A bench gauge has an M8 lock screw that users tighten and release with thumb and finger, often with oily hands. Design the piece they hold.

It goes permanently on the screw's outer end. Starting from a 12 mm shoulder there, the screw has a knurled steel seat, 10.05 mm in diameter and 8 mm long. The frame's nearest face is 7.5 mm behind that shoulder, and the screw may travel a few millimetres towards it. Tightening takes 0.3 N·m, and the joint must pass that on in both directions without slipping. No tool may be needed. The yearly quantity is 4,000.

The torque sets the diameter. At 32 mm, 0.3 N·m asks for 0.3 / 0.016 = 19 N at the rim, which oily fingers can give. A 20 mm wheel would ask for 30 N.

The rim has grooves at 1 mm pitch, 0.2 mm deep, for grip, and 1 mm chamfers so that the edges don't cut.

The bore is 10 mm, pressed over the 10.05 mm knurled seat until the wheel meets the shoulder. The knurl bites into the softer wheel and carries 0.3 / 0.005 = 60 N round the seat, either way. Chamfers of 0.5 mm start the press. The wheel is 7 mm thick, so the seat fills the whole bore and shows 1 mm beyond it. Nothing projects behind, and the 7.5 mm gap to the frame stays free for travel.

It is turned from 6061-T6 bar, knurled and reamed, then anodised against handling.

The model, in FreeCAD:

```python
"""Lock wheel."""

from math import pi
import FreeCAD as App
import Part
from FreeCAD import Vector

WHEEL_D = 32
WHEEL_T = 7
WHEEL_BORE = 10
WHEEL_CHAMFER, KNURL_PITCH, KNURL_DEPTH = 1, 1, 0.2  # the knurl is drawn straight, not crossed
CHAMFER = 0.5


def knurl(d, height):
    """The grooves round a rim that stands on z = 0."""
    r = d / 2
    outline = Part.makePolygon([
        Vector(r + KNURL_DEPTH, 0, 0),
        Vector(r, KNURL_DEPTH, 0),
        Vector(r - KNURL_DEPTH, 0, 0),
        Vector(r, -KNURL_DEPTH, 0),
        Vector(r + KNURL_DEPTH, 0, 0),
    ])
    groove = Part.Face(outline).extrude(Vector(0, 0, height))
    count = round(pi * d / KNURL_PITCH)
    return Part.makeCompound([
        groove.rotated(Vector(0, 0, 0), Vector(0, 0, 1), i * 360 / count)
        for i in range(count)
    ])


grooves = knurl(WHEEL_D, WHEEL_T)

wheel = Part.makeCylinder(WHEEL_D / 2, WHEEL_T)
rims = [e for e in wheel.Edges if isinstance(e.Curve, Part.Circle)]
wheel = wheel.makeChamfer(WHEEL_CHAMFER, rims)

wheel = wheel.cut(Part.makeCylinder(WHEEL_BORE / 2, WHEEL_T))
bore_edges = [
    e for e in wheel.Edges
    if isinstance(e.Curve, Part.Circle) and abs(e.Curve.Radius - WHEEL_BORE / 2) < 1e-6
]
wheel = wheel.makeChamfer(CHAMFER, bore_edges)

wheel = wheel.cut(grooves)

result = wheel
Part.show(result)
```
